The upper run of a steel track, about 13 kg of chain and shoes, needs something to slide on between its front sprocket and its rear idler, whose axles are 1,295 mm apart. Three fixed 20 mm journals, each with 20.6 mm between its shoulders, stand 250, 645 and 985 mm behind the sprocket's axle, all at 130 mm above the ground; the shoes' backs pass at 181.3 mm with two ribs 28.6 mm apart, the rollers below reach up to 97 mm, the sprocket's teeth end 79.5 mm behind its axle, and a block of the track's tensioner, from 1,151 to 1,171 mm behind that axle, reaches up to 114 mm. It works dry in mud from -10 to 45 °C, and 120 are needed a year.

Steel shoes slide over this part without grease, so I choose acetal. The shape is flat, and a router mills it whole from sheet planed to 20 mm. A laser would melt and burn acetal this thick, and unplaned 20 mm sheet can be up to 1.5 mm thicker, too much for the journals. The planed thickness fits the 20.6 mm between the shoulders and leaves 4.3 mm to each rib.

The top edge lies at 181.1 mm, 0.2 below the shoes' backs, and carries the run over most of the guide's 1,060 mm. Both ends slope down 12 mm, so an arriving shoe doesn't catch. The underside is nowhere lower than 106 mm, which is 9 above the rollers. Toward the rear it rises, and passes over 25 mm above the tensioner's block.

Acetal grows about 0.1 mm per metre and degree more than the steel wall. Over the 395 mm from the middle journal to the front one, 30 degrees make 1.2 mm. So only the middle hole is round, at 20.3 mm. The outer two are slots that allow 2 mm each way.

CAD program (build123d, mm):

```python
"""Top guide, drawn from the side: x runs rearward from 135 mm ahead of the sprocket's axle, y up from the ground."""

from math import pi, sin
from build123d import *

CUT_PLAY = 0.3  # added to a journal's diameter for its hole
CHAIN_PITCH = 25.4
CHAIN_FOOT = 14
TEETH = 18
PITCH_R = CHAIN_PITCH / 2 / sin(pi / TEETH)
SHOE_T = 5
LUG_H = 2
AXLE_Z = PITCH_R + CHAIN_FOOT + SHOE_T + LUG_H
ROLLER_YS = [330 + 225 * k for k in range(5)]
STAY_YS, STAY_Z = [ROLLER_YS[0] + 55, ROLLER_YS[2], ROLLER_YS[4] - 110], 130
GUIDE_T, GUIDE_YS, GUIDE_Z = 20, (250, 1310), (106, 2 * AXLE_Z - SHOE_T - LUG_H - 0.2)
GUIDE_SLIDE = 2  # each way in its outer holes, as acetal grows more than the steel wall
WHEEL_BEARING = (20, 47, 20.6)  # bore, outside and width of the rollers' bearing; the guide's journals have the same diameter and room


def outline(corners):
    """A face through corners (x, y) or (x, y, radius)."""
    with BuildSketch() as face:
        Polygon(*[c[:2] for c in corners])
        for x, y, radius in (c for c in corners if len(c) > 2):
            fillet(face.vertices().sort_by_distance((x, y, 0))[0], radius)
    return face.sketch


(front, rear), (low, top) = GUIDE_YS, GUIDE_Z
with BuildPart() as guide:
    with BuildSketch():
        add(outline([(front, top - 35, 8), (front + 100, low, 30), (rear - 150, low, 30), (rear, top - 35, 8), (rear, top - 12, 8), (rear - 60, top, 60), (front + 60, top, 60), (front, top - 12, 8)]))
        with Locations((STAY_YS[1], STAY_Z)):
            Circle((WHEEL_BEARING[0] + CUT_PLAY) / 2, mode=Mode.SUBTRACT)
        with Locations(*[(y, STAY_Z) for y in STAY_YS[::2]]):
            SlotCenterToCenter(2 * GUIDE_SLIDE, WHEEL_BEARING[0] + CUT_PLAY, mode=Mode.SUBTRACT)
    extrude(amount=GUIDE_T)

result = guide.part
```
